For one burner of a gas heater; 300,000 a year.

- Job: let a gas jet draw in its combustion air, mix the two, and deliver them into a burner chamber.
- Datum: the lower face of the jet's holder, height 0, on the tube's axis (mm).
- The holder is a steel disc, 19.9 in diameter and 8 high, to be fixed in the tube's lower end, gas-tight.
- The jet, 0.6 in diameter, opens upward at height 13. It passes 95 g/h of butane at 28 mbar, which needs about 31 volumes of air.
- The chamber's floor is 0.6 sheet with a 22.1 hole, between heights 59.4 and 60. Its roof is at 184, and its back wall is 16 from the axis.
- A back plate stands 26 behind the axis. Left and right, the next tubes are 78 away.
- Heat and moisture from the burner.

The tube must take in roughly 0.35 litres of mixture a second with only the jet to drive it, so resistance has to be low. Stock 22 × 1 mm mild steel tube fits the chamber's hole and takes the holder in its 20 mm bore. The mixture then moves at about 1.1 m/s.

Air enters through four 16 mm holes, in two rows at heights 19 and 39. Together they have 2.6 times the area of the bore. They face left and right, where there is free space, not the plate close behind.

The tube is 150 mm long. That gives 103 mm, five bores, of plain tube above the holes for mixing, and leaves 34 mm under the chamber's roof for the flow to turn. A pressed venturi might draw more air, but a cut and pierced tube is simpler; a firing test must confirm it.

Holder and chamber are welded on all round, and the whole is enamelled.

The part in OpenSCAD (millimetres):

```openscad
// Mixing tube.

$fn = 96;

TUBE_D = 22;
TUBE_WALL = 1;
TUBE_L = 150;
AIR_HOLE = 16;
AIR_ROWS = [19, 39];

eps = 0.01;

module air_holes() {
    for (z = AIR_ROWS)
        translate([0, 0, z])
            rotate([0, 90, 0])
                cylinder(d = AIR_HOLE, h = TUBE_D + 2, center = true);
}

module tube() {
    difference() {
        cylinder(d = TUBE_D, h = TUBE_L);
        translate([0, 0, -eps])
            cylinder(d = TUBE_D - 2 * TUBE_WALL, h = TUBE_L + 2 * eps);
        air_holes();
    }
}

tube();
```
